Under a suction pool cleaner sits a replaceable sole that stands on the liner and lets dirty water into the middle. Heights are from the floor.

Above it is a rigid plate with four screw bosses, 7.6 mm in diameter, on a 58 mm square. They end at 12 mm and take 3.5 mm screws with 11 mm washers. Thin ribs beside them end at 15.6 mm and back this part. The plate also has a round wall at a radius of 50.5 mm, ending at 15.6 mm; the joint there must keep suction from leaking outward. A flexible skirt turns round this part. Its hole is 105 mm and its bead lies from 10.4 to 14.8 mm. Two small legs of an inner plate rest on this part at a height of 10 mm, 38 mm ahead of the centre and 17 mm to each side.

A 12 mm plug, 3.6 mm high, covers each screw, its face 0.8 mm off the floor. About 85 L/min comes in here, with 6 mm stones. Hold-down is up to 25 N. Owners unscrew it. We need 30,000 a year.

It must grip without marking the liner and also seal against a rigid wall, so it is moulded in TPU.

The sole is 124 mm across and stands on a rim 5 mm wide and on four bosses. Four channels, 38 mm wide and 7.5 mm high, cut the rim and lead to a 60 mm mouth. They give about 1,100 mm², so 85 L/min enters at 1.3 m/s and 6 mm stones pass.

A hub 104 mm in diameter and 3 mm thick rises to 16.1 mm. Its outside is the skirt's bearing, with 0.5 mm of clearance. Its top meets the plate's wall and closes the suction off from the groove. The wall ends at 15.6 mm. A hub that ended there too would touch it between the screws with no squeeze, and any warp would leave a gap. So the hub alone stands 0.5 mm higher, and takes up a warp of up to that much. Between the screws the channels' roof may bow down by the same 0.5 mm at most, which leaves 7 mm for the 6 mm stones.

Soft material creeps under a screw. So the plate's bosses pass into the pad, and each washer stops on its boss after squeezing the pad by 0.3 mm. Below the washers, 12 mm seats with a shallow groove take the plugs.

The two-plate mould parts through the channels' roof, and stepped pins form the screw seats.

CAD program (CadQuery, mm):

```python
"""Foot pad."""

import math

import cadquery as cq

TREAD = 4                           # from the floor up to the foot's origin
DRAFT = 1
LEAD_IN = 0.6
SOLE_R, SOLE_TOP, SOLE_RIM = 62, 6, 5
HUB_R, HUB_THICK = 52, 3
MOUTH_R = 30
CHANNELS, CHANNEL_WIDTH, CHANNEL_DEPTH = 4, 38, 7.5
FOOT_SCREW_PITCH = 58
PAD_BOSS_D = 17.6
SCREW_SEAT_Z, PAD_SQUEEZE = 8, 0.3                  # the washer stops on the bottom plate's boss, and has then squeezed the pad this much
PLUG_D = 12
PLUG_HEIGHT = 3.6
PLUG_Z = 0.8 - TREAD
PLUG_RING_Z, PLUG_RING = 2, 0.3
WASHER_D = 11
BOSS_D = 7.6
SKIRT_Z = 11.6
HUB_TOP = SKIRT_Z + 0.5             # the bottom plate's wall ends at SKIRT_Z, and presses the hub down this much


def turned(*points):
    """A solid of revolution about z, from its (radius, z) corners."""
    return cq.Workplane("XZ").polyline(points).close().revolve(360, (0, 0, 0), (0, 1, 0))


def at_foot_screws(body):
    return (cq.Workplane("XY").rarray(FOOT_SCREW_PITCH, FOOT_SCREW_PITCH, 2, 2)
            .eachpoint(lambda loc: body.val().moved(loc)))


def spoke(r, length, width, z_wide, z_narrow):
    """A drafted bar along x, centred at radius r, that narrows from z_wide to z_narrow."""
    wide = width / 2
    narrow = wide - abs(z_narrow - z_wide) * math.tan(math.radians(2 * DRAFT))
    return (cq.Workplane("YZ", origin=(r - length / 2, 0, 0))
            .polyline([(-wide, z_wide), (wide, z_wide), (narrow, z_narrow), (-narrow, z_narrow)]).close()
            .extrude(length))


def plug_ring(r, z):
    return [(r, z - 2 * PLUG_RING), (r + PLUG_RING, z), (r, z + 2 * PLUG_RING)]


roof, boss_r, seat = CHANNEL_DEPTH - TREAD, PAD_BOSS_D / 2, SCREW_SEAT_Z - PAD_SQUEEZE

# the rim that it stands on, the roof round the mouth, and the hub that the disc turns on and that seals on the bottom plate
pad = turned((SOLE_R - SOLE_RIM, -TREAD), (SOLE_R - 2, -TREAD), (SOLE_R - 0.2, 2 - TREAD), (SOLE_R, roof), (SOLE_R, SOLE_TOP), (HUB_R, SOLE_TOP),
             (HUB_R - 0.1, HUB_TOP - LEAD_IN), (HUB_R - LEAD_IN, HUB_TOP), (HUB_R - HUB_THICK, HUB_TOP), (HUB_R - HUB_THICK - 0.3, SOLE_TOP),
             (MOUTH_R, SOLE_TOP), (MOUTH_R, roof + 1), (MOUTH_R + 1, roof), (SOLE_R - SOLE_RIM - 0.3, roof))

# wide channels through the rim let water, leaves and grit in from under the disc
channel = spoke(SOLE_R - SOLE_RIM, 4 * SOLE_RIM, CHANNEL_WIDTH, -TREAD, roof)
for i in range(CHANNELS):
    pad = pad.cut(channel.rotate((0, 0, 0), (0, 0, 1), i * 360 / CHANNELS))

# each screw's boss is a traction pad too, tied to the rim by a web
boss = turned((0, -TREAD), (boss_r - 0.4, -TREAD), (boss_r, roof), (boss_r, SOLE_TOP), (boss_r - 0.3, SKIRT_Z), (0, SKIRT_Z))
pad = pad.union(at_foot_screws(boss))
web = spoke(SOLE_R - 2 * SOLE_RIM, 3 * SOLE_RIM - 2, HUB_THICK, roof, -TREAD)
for angle in (45, 135, 225, 315):
    pad = pad.union(web.rotate((0, 0, 0), (0, 0, 1), angle))

# seats for the plugs and the screws' washers; the bottom plate's bosses pass right through
screw_seat = turned((0, -TREAD), (PLUG_D / 2 + LEAD_IN, -TREAD), (PLUG_D / 2, LEAD_IN - TREAD), *plug_ring(PLUG_D / 2, PLUG_Z + PLUG_RING_Z),
                    (PLUG_D / 2, PLUG_Z + PLUG_HEIGHT), (WASHER_D / 2 + 0.25, PLUG_Z + PLUG_HEIGHT), (WASHER_D / 2 + 0.15, seat), (BOSS_D / 2 + 0.15, seat),
                    (BOSS_D / 2 + 0.25, SKIRT_Z - LEAD_IN), (BOSS_D / 2 + LEAD_IN, SKIRT_Z), (0, SKIRT_Z))
pad = pad.cut(at_foot_screws(screw_seat))

result = pad
```
